Where a drive shaft leaves a gearbox into mud, a standard 40 x 62 x 7 mm lip seal needs something to run on, and this part provides it. It slides over the 29.99 mm shaft and fills the 22 mm between a 6206 bearing's inner ring and the sprocket's hub, with a screw in the shaft's end clamping all three together; the main lip runs 8 mm and the dust lip about 12 mm from the bearing's face. The part goes on from the shaft's end, over the sprocket's 8 mm wide keyway. The shaft turns at up to 86 rpm, water must not creep along it under the part, and 120 are needed a year.

Grit under a seal lip wears a groove, so the running surface should be hard and replaceable without a new shaft. I make it a ring of 42CrMo4, turned, hardened and ground to 40 mm without lead, because a spiral grinding mark would pump water past the lip.

It is 22 mm long and also works as the spacer that passes the clamping force from hub to bearing. The bore is 30.05 mm, which slides over the shaft by hand but leaves a leak path of 0.06 mm. An O-ring of 30 x 2 mm closes it, in an internal groove 2.7 mm wide and 1.6 mm deep. That squeezes the cord by a fifth and leaves 3.4 mm of wall outside the groove. On its way to its place the O-ring crosses the sprocket's keyway, whose edges could nick it, so they are deburred, and a plastic filler flush with the shaft lies in the keyway until the sleeve is home. The edges at both ends of the sleeve have a 1 mm chamfer, so that the seal's lips ride on without being cut.

The model, in FreeCAD:

```python
"""Seal sleeve, about the shaft's axis. z = 0 is the inner face of the hull's wall, and +z points into the hull: the bearing's face lies at z = -67, and the sprocket's hub at z = -89."""

import FreeCAD as App
import Part
from FreeCAD import Vector

HULL_W, WALL = 470, 2
INNER_X = HULL_W / 2 - WALL
TRACK_X = 345
HUB_L = 46
SLEEVE_GROOVE = (2.7, 1.6)
SLEEVE_RING_AT = -74
MAIN_BEARING = (30, 62, 16)
MAIN_AT = -51  # the main bearing's inner face
HUB_AT = INNER_X - TRACK_X + HUB_L / 2  # the sprocket's inner face
SEAL = (40, 62, 7)  # DIN 3760 AS
SHAFT_D = 30
SLEEVE_BORE = SHAFT_D + 0.05


def section(*corners):
    """Half section of a round piece from its corners: diameter, z, and a chamfer if it has one."""
    spots, points = [Vector(c[0] / 2, 0, c[1]) for c in corners], []
    for k, (corner, spot) in enumerate(zip(corners, spots)):
        neighbours = (spots[k - 1], spots[(k + 1) % len(spots)])
        points += [spot + (n - spot).normalize() * corner[2] for n in neighbours] if len(corner) > 2 else [spot]
    return Part.Face(Part.makePolygon(points + [points[0]]))


def sleeve(bore, outer, low, high, edge=0.4):
    return section((bore, low, edge), (outer, low, edge), (outer, high, edge), (bore, high, edge))


ring = sleeve(SLEEVE_BORE, SEAL[0], HUB_AT, MAIN_AT - MAIN_BEARING[2], 1).revolve(Vector(0, 0, 0), Vector(0, 0, 1), 360)
groove = Part.makeCylinder(
    SHAFT_D / 2 + SLEEVE_GROOVE[1], SLEEVE_GROOVE[0], Vector(0, 0, SLEEVE_RING_AT - SLEEVE_GROOVE[0] / 2)
)
ring = ring.cut(groove)

result = ring
Part.show(result)
```
